- Joins a welding robot's bend drive to its tool shaft and that shaft's motor; 1,000 a year, among spatter.
- Axes: x along the tool axis from the bend axis, y along the bend axis, z square to both.
- Bend drive: face at y = -57, 64 mm spigot, six M5 on a 48 mm circle, 4 mm pin at x = 24. Motor wires emerge from its centre.
- Tool shaft on x: 55 x 63 x 5 seal at x = 172 to 177, 99 mm gear at 179 to 189. Its bearing cover lands at x = 191, with six M4 at (y, z) = (±56.5, 0), (±28, 49), (±40, -54), and 4 mm pins at ±(49, -28).
- Gearhead at z = -78: 68 mm spigot, seat at x = 168, four M3 on a 61 mm circle, which go through into a threaded ring at x = 160 that carries the motor's can. Behind is a 40 mm square motor with broken corners, within a 53 mm circle.
- A 21 mm cable runs along x.
- Wire cover: plastic, 12 mm high, lands on the housing at y = -36 with five M3.
- Peaks: 60 N m about y, 115 N m about the forearm.

The cable owns the tool axis, so the housing can't be a closed tube. I make it a side plate from y = -60 to -36 that ends in a ring round the tool shaft. The plate stays 25 mm clear of the cable.

It is a cored sand casting in A356-T6, milled and painted. The plate is hollowed to a 12.5 mm floor, and the pocket shelters the motor's wires, which enter by an 18 mm hole on the bend axis. With 115 N m across it, the floor alone sees about 115,000 ÷ (90 x 12.5² ÷ 6) = 49 MPa.

At the bend drive 8 mm of metal lies under the screw heads. Six M5 at 6 kN grip 6 x 6,000 x 0.15 x 0.024 = 130 N m, twice the peak.

Gear room, seal seat, gearhead pilot and the cover's pin holes are machined from the front in one set-up. Pilot and pins together hold the 78 mm gear centres. The gear room is 102 mm across. A 55 mm way passes the motor.

CAD program (build123d, mm):

```python
"""Wrist housing."""

import math
from functools import cache
from typing import NamedTuple
from build123d import *

DRAFT, STOCK, LEAD_IN = 1.5, 2.5, 0.5
WRIST_OUTER, WRIST_INNER, WRIST_FLOOR, WRIST_R = -60, -36, -49, 50
RING_R = 62
RING_REAR = 172
RING_SPLIT = 191
POD_R = 38
POD_REAR = 160
J5_OUTPUT = -57
J6_MODULE = 1.5
J6_PINION = 40
J6_WHEEL = 64
J6_SEAT = 168
J6_FLOOR = 177
PITCHES = {3: 0.5, 4: 0.7, 5: 0.8, 6: 1, 8: 1.25, 10: 1.5, 12: 1.75, 16: 2}
CLEAR = {3: 3.4, 4: 4.5, 5: 5.5, 6: 6.6, 8: 9, 10: 11, 12: 13.5}


def along(way):
    """The unit vector of "+X", "-Y" and so on."""
    return Vector(*(float(way[-1] == a) for a in "XYZ")) * (-1 if way[0] == "-" else 1)


def point(way, level, spot=(0, 0)):
    """A spot on a plane square to an axis: (y, z) across X, (x, z) across Y, (x, y) across Z."""
    u, v = spot
    return Vector({"X": (level, u, v), "Y": (u, level, v), "Z": (u, v, level)}[way[-1]])


def polar(radius, angle, centre=(0, 0)):
    return centre[0] + radius * math.cos(math.radians(angle)), centre[1] + radius * math.sin(math.radians(angle))


def ring(pcd, count, first=0, centre=(0, 0)):
    return [polar(pcd / 2, first + 360 * k / count, centre) for k in range(count)]


def corners(*polygon):
    """The corner circles of an anticlockwise polygon of (u, v, radius); hollow corners get a negative radius."""
    circles = []
    for k, (u, v, r) in enumerate(polygon):
        a, b = ((Vector(*polygon[i % len(polygon)][:2]) - Vector(u, v)).normalized() for i in (k - 1, k + 1))
        centre = Vector(u, v) + (a + b) * (r / abs(a.cross(b).Z))
        circles.append((centre.X, centre.Y, math.copysign(r, b.cross(a).Z)))
    return circles


def oblong(u0, u1, v0, v1, r):
    return corners((u0, v0, r), (u1, v0, r), (u1, v1, r), (u0, v1, r))


def rim(way, level, circles, grow=0.0):
    """The outline that runs anticlockwise round circles (u, v, radius) on their tangents, grown all round."""
    if len(circles) == 1:
        return Wire.make_circle(circles[0][2] + grow, Plane(point(way, level, circles[0][:2]), z_dir=along(way[-1])))
    pairs = list(zip(circles, circles[1:] + circles[:1]))
    normals = [math.degrees(math.atan2(b[1] - a[1], b[0] - a[0]) - math.acos((a[2] - b[2]) / math.dist(a[:2], b[:2]))) for a, b in pairs]
    edges = []
    for k, (a, b) in enumerate(pairs):
        start, end = normals[k - 1], normals[k]
        sweep = (end - start) % 360 if a[2] > 0 else -((start - end) % 360)
        arc = [point(way, level, polar(a[2] + grow, t, a)) for t in (start, start + sweep / 2, end)]
        edges += [Edge.make_three_point_arc(*arc), Edge.make_line(arc[2], point(way, level, polar(b[2] + grow, end, b)))]
    return Wire(edges)


def prism(way, circles, start, end, grow=0.0):
    return Solid.extrude(Face(rim(way, start, circles, grow)), along(way[-1]) * (end - start))


def edges_at(shape, way, level):
    return [e for e in shape.edges() if all(abs((e @ t).dot(along(way[-1])) - level) < 0.001 for t in (0, 0.4, 1))]


def slab(way, circles, widest, *ends, grow=0.0, draft=DRAFT):
    """A drafted extrusion that has its outline at the level widest, and runs to one or two ends (level, edge radius)."""
    levels = [level for level, _ in ends]
    levels = sorted(levels + [widest] if len(ends) == 1 or min(levels) < widest < max(levels) else levels)
    solid = Solid.make_loft([rim(way, level, circles, grow - abs(level - widest) * math.tan(math.radians(draft))) for level in levels], ruled=True)
    for level, radius in ends:
        if radius:
            solid = solid.fillet(radius, edges_at(solid, way, level))
    return solid


def spun(way, profile, centre=(0, 0)):
    """A profile of (radius, level) or (radius, level, corner radius), revolved about an axis through centre."""
    spots = [point(way, p[1], (centre[0], centre[1] - p[0])) for p in profile]
    section = Face(Wire.make_polygon(spots))
    for p, spot in zip(profile, spots):
        if len(p) > 2:
            section = section.fillet_2d(p[2], [section.vertices().sort_by_distance(spot)[0]])
    return Solid.revolve(section, 360, Axis(point(way, 0, centre), along(way[-1])))


def blend(part, other, radius):
    """Adds a body to the part that is being built, with a fillet where the two meet."""
    before = part.part
    add(other)
    fillet(new_edges(before, other, combined=part.part), radius)


def grid(us, vs):
    return [(u, v) for u in us for v in vs]


class Pad(NamedTuple):
    """A face that is milled flat within an outline."""
    name: str
    way: str
    level: float
    outline: list
    height: float = 6

    def solids(self):
        return [prism(self.way, self.outline, self.level, sunk(self, -self.height))]


class Pocket(NamedTuple):
    name: str
    way: str
    level: float
    outline: list
    depth: float

    def solids(self):
        return [prism(self.way, self.outline, self.level, sunk(self, self.depth))]


class Bore(NamedTuple):
    """A round recess; a fit is H7 and has a lead-in."""
    name: str
    way: str
    level: float
    centre: tuple
    d: float
    depth: float
    fit: bool = False

    def solids(self):
        r = self.d / 2
        mouth = [(r + LEAD_IN, 0), (r, LEAD_IN)] if self.fit else [(r, 0)]
        return [spun(self.way, [(a, sunk(self, b)) for a, b in [(0, 0), *mouth, (r, self.depth), (0, self.depth)]], self.centre)]


class LeadIn(NamedTuple):
    """A 60 degree cone in the mouth of a bore, d across at the face."""
    name: str
    way: str
    level: float
    centre: tuple
    d: float

    @property
    def depth(self):
        return self.d / 2 / math.tan(math.radians(30))

    def solids(self):
        return [spun(self.way, [(0, self.level), (self.d / 2, self.level), (0, sunk(self, self.depth))], self.centre)]


class Holes(NamedTuple):
    """Holes that are "drilled" through, "flat" at the bottom, "reamed" or "tapped"."""
    name: str
    way: str
    level: float
    spots: list
    d: float
    depth: float
    kind: str = "drilled"
    fine: float = 0  # a fine pitch

    def solids(self):
        return [spun(self.way, [(r, sunk(self, z)) for r, z in hole_profile(self.d, self.depth, self.kind, self.fine)], spot) for spot in self.spots]


class Stud(NamedTuple):
    """A "tapped", "reamed" or plain "blind" hole in a slanted face, drilled in a jig."""
    at: Vector
    out: Vector
    d: float
    depth: float
    kind: str = "tapped"

    def place(self):
        return Plane(self.at, z_dir=self.out).location

    def solids(self):
        return [spun("Z", [(r, -z) for r, z in hole_profile(self.d, self.depth, "flat" if self.kind == "reamed" else self.kind)]).moved(self.place())]


class Groove(NamedTuple):
    """A groove that is turned round Z."""
    floor: float
    rim: float
    level: float
    width: float

    def solids(self):
        return [spun("Z", [(self.floor, self.level), (self.rim, self.level), (self.rim, self.level + self.width), (self.floor, self.level + self.width)])]


def radial(way, level, centre, r, angle, *hole):
    """A hole that points at an axis from radius r."""
    return Stud(point(way, level, polar(r, angle, centre)), point(way, 0, polar(1, angle)), *hole)


def sunk(feature, depth):
    """The level that lies depth under a feature's face."""
    return feature.level + (depth if feature.way[0] == "-" else -depth)


def pilot_hole(d, depth, kind, fine=0):
    """Diameter and depth of the drill that goes before a tap or a reamer."""
    if kind == "tapped":
        pitch = fine or PITCHES[d]
        return round(d - pitch + 0.01, 1), depth + 3 * pitch
    return (d - 0.2, depth + 1) if kind == "reamed" else (d, depth)


def hole_profile(d, depth, kind, fine=0):
    if kind in ("drilled", "flat"):
        return [(0, 0), (d / 2, 0), (d / 2, depth), (0, depth)]
    if kind == "blind":
        return [(0, 0), (d / 2, 0), (d / 2, depth), (0, depth + 0.3 * d)]
    core, deep = pilot_hole(d, depth, kind, fine)
    return [(0, 0), (d / 2, 0), (d / 2, depth), (core / 2, depth), (core / 2, deep), (0, deep + core / 2 * math.tan(math.radians(20)))]


def machine(features):
    """Cuts the features from the part that is being built: faces and recesses first, then the holes."""
    for kinds in ((Pad, Pocket, Bore, LeadIn, Groove), (Holes, Stud)):
        cutters = [solid for feature in features if isinstance(feature, kinds) for solid in feature.solids()]
        if cutters:
            add(cutters, mode=Mode.SUBTRACT, clean=False)


def tie_cuts(way, level, spots):
    return [Holes("tie plate seats", way, level + (4 if way[0] == "+" else -4), spots, 22, 4, "flat"), Holes("tie plate screws", way, level, spots, 4, 8, "tapped")]


J6_MOTOR = (0, -J6_MODULE * (J6_PINION + J6_WHEEL) / 2)
J5_BOLTS = ring(48, 6, 30)
J6_RING = ring(61, 4, 45)
J5_DOWEL = (polar(24, 0), 4)


def about(centre, spots):
    return [(centre[0] + u, centre[1] + v) for u, v in spots]


def dowel_hole(way, level, dowel, centre=(0, 0), spare=0.5):
    """A dowel is two diameters long, and sits half in each piece."""
    place, d = dowel
    return Holes("dowel", way, level, about(centre, [place]), d, d + spare, "reamed")


WRIST_SIDE = [(0, 0, WRIST_R), (176, -36, 14), (176, 26, 14)]
WRIST_POCKET = [(0, 0, 36), (126, -21, 12), (126, 16, 12)]
GEAR_CASE = [(0, 0, RING_R), (*J6_MOTOR, POD_R)]
WRIST_SCREWS = [(-42, 0), (70, 39), (146, -30), (150, 28), (40, -41)]
GEAR_SCREWS = [*(polar(56.5, angle) for angle in (0, 60, 120, 180)), (-40, -54), (40, -54)]
GEAR_DOWELS = ring(113, 2, -30)  # a round and a diamond pin locate the gear cover, which carries the J6 wheel
J6_INLET, WRIST_PIN = radial("X", 183, (0, 0), RING_R, 30, 5, 13), radial("Y", -45, (0, 0), WRIST_R, 90, 4, 6, "reamed")
REAR_SEAL, RING_BOSS = (55, 63, 5), 169
WRIST_MARKS = grid((163, 176), (-28, 22))
MOTOR_WAY = 55
WRIST_TIE, WRIST_TIE_Y = (62, 14), -45
WRIST_CUTS = [
    Pocket("cover face", "+Y", WRIST_INNER + 4, [(0, 0, 60), (143, -48, 12), (148, -33, 12), (148, 40, 12)], 4),
    Bore("screw seat", "+Y", WRIST_FLOOR + 4, (0, 0), 60, 4),
    *tie_cuts("+Y", WRIST_TIE_Y, [WRIST_TIE]),
    Holes("cover screws", "+Y", WRIST_INNER, WRIST_SCREWS, 3, 8, "tapped"),
    Bore("J5 pilot", "-Y", WRIST_OUTER, (0, 0), 64, J5_OUTPUT - WRIST_OUTER, True),
    Holes("sleeve collar", "-Y", J5_OUTPUT, [(0, 0)], 24, 2, "flat"),
    Holes("wire way", "-Y", J5_OUTPUT + 2, [(0, 0)], 18, 7),
    Holes("J5 screws", "-Y", J5_OUTPUT, J5_BOLTS, CLEAR[5], 9),
    dowel_hole("-Y", J5_OUTPUT, J5_DOWEL),
    Holes("mastering holes", "-Y", WRIST_OUTER, WRIST_MARKS, 6, 8, "tapped"),
    Pad("gear case face", "+X", RING_SPLIT, oblong(-70, 70, -125, 70, 5)),
    Bore("wheel room", "+X", RING_SPLIT, (0, 0), 102, RING_SPLIT - J6_FLOOR),
    Bore("rear seal", "+X", J6_FLOOR, (0, 0), *REAR_SEAL[1:], True),
    Bore("shaft way", "+X", J6_FLOOR - REAR_SEAL[2], (0, 0), 56, 4),
    Bore("gearhead pilot", "+X", RING_SPLIT, J6_MOTOR, 68, RING_SPLIT - J6_SEAT, True),
    Bore("motor way", "+X", J6_SEAT, J6_MOTOR, MOTOR_WAY, J6_SEAT - POD_REAR + 4),
    Holes("gearhead screws", "+X", J6_SEAT, about(J6_MOTOR, J6_RING), CLEAR[3], J6_SEAT - POD_REAR),
    Holes("gear cover screws", "+X", RING_SPLIT, GEAR_SCREWS, 4, 11, "tapped"),
    Holes("dowels", "+X", RING_SPLIT, GEAR_DOWELS, 4, 6, "reamed")]
POD_FACE = Bore("can ring's seat", "+X", POD_REAR, J6_MOTOR, 2 * POD_R - 1, 4)  # cut from behind, through the motor way


@cache
def wrist_outside():
    with BuildPart() as wrist:
        add(slab("Y", WRIST_SIDE, WRIST_INNER + STOCK, (WRIST_OUTER, 8)))
        blend(wrist, slab("X", GEAR_CASE, RING_SPLIT + STOCK, (RING_REAR, 4), draft=1), 3)
        add(spun("X", [(0, POD_REAR - STOCK), (POD_R - 2.7, POD_REAR - STOCK), (POD_R - 0.4, J6_SEAT - 2), (POD_R - 0.4, RING_REAR + 8), (0, RING_REAR + 8)], J6_MOTOR))
        add(slab("X", [(0, 0, 38)], RING_REAR + 2, (RING_BOSS, 2), draft=10))
    return wrist.part.solid()


@cache
def wrist_room():
    """The wire pocket in the side plate and the cored gear rooms."""
    with BuildPart() as room:
        add(slab("Y", WRIST_POCKET, WRIST_INNER, (WRIST_FLOOR + 1.5, 3), (-15, 0)))
        add(slab("Y", [(*WRIST_TIE, 6)], WRIST_TIE_Y + 2, (WRIST_FLOOR, 0), draft=-10), mode=Mode.SUBTRACT)
        add(spun("X", [(0, 150), (24, 150), (24, J6_FLOOR + 3), (42, J6_FLOOR + 3), (42, 215), (0, 215)]))
        add(spun("X", [(0, 125), (24.5, 125), (24.5, J6_SEAT + 3), (31, J6_SEAT + 3), (31, 215), (0, 215)], J6_MOTOR))
    return room.part


with BuildPart() as wrist:
    add(wrist_outside())
    add(wrist_room(), mode=Mode.SUBTRACT)
    machine([*WRIST_CUTS, POD_FACE, J6_INLET, WRIST_PIN])

result = wrist.part
```
